- Job: hold the two bushes in which a pin turns, on the welded front axle of a 300 kg vehicle. Two bosses stand upright at the ends of the axle beam. A third lies across its top as the axle's rocking pivot.
- Beam: steel tube 38.1 mm wide and 63.5 mm high. Its end meets an upright boss at mid-length.
- Bushes: one pressed into each end. Body 22 mm across and 13 mm deep, flange 28 × 3 mm, bore 16 mm.
- Fork outside the flanges: inner faces 114.1 mm apart. Total end play 0.3 to 0.8 mm.
- Load: 2 kN upward at a wheel 90 mm outboard of the pin.
- Outdoors, in mud and water.
- 300 a year.

The boss has to weld to a steel tube and hold two bushes in line, so I saw it from S235 square bar. At 38.1 mm square it is as wide as the beam, and the tube's end meets a flat face. Round bar would need a coped joint.

Length follows from the fork: 114.1 less two 3 mm flanges leaves 108.1 mm. I face the bar to 107.6 mm, for 0.5 mm of end play.

The 22 mm bore runs straight through, so one reamer pass after welding lines up both seats. It leaves 8 mm of wall at the flats. A 0.5 mm chamfer at each end leads the bushes in.

The wheel's 2 kN at 90 mm is 180 N m. Over 98 mm between bush centres that is 1.8 kN a bush, or about 7 MPa on a 16 × 16 mm bearing area.

The model, in build123d:

```python
"""Kingpin boss."""

from build123d import *

SIDES = (-1, 1)  # the boss's two ends, along z
BEAM_W = 38.1
KINGPIN_BUSH = (16, 22, 16)
BOSS_LENGTH = 107.6


def break_rims(builder, size, *rims):
    """Chamfers the circles given as (diameter, height)."""
    circles = builder.edges().filter_by(GeomType.CIRCLE)
    chamfer([e for e in circles if any(abs(2 * e.radius - d) < 1e-3 and abs(e.arc_center.Z - z) < 1e-3 for d, z in rims)], size)


with BuildPart() as boss:
    Box(BEAM_W, BEAM_W, BOSS_LENGTH)
    Hole(KINGPIN_BUSH[1] / 2)
    break_rims(boss, 0.5, *[(KINGPIN_BUSH[1], s * BOSS_LENGTH / 2) for s in SIDES])

result = boss.part
```
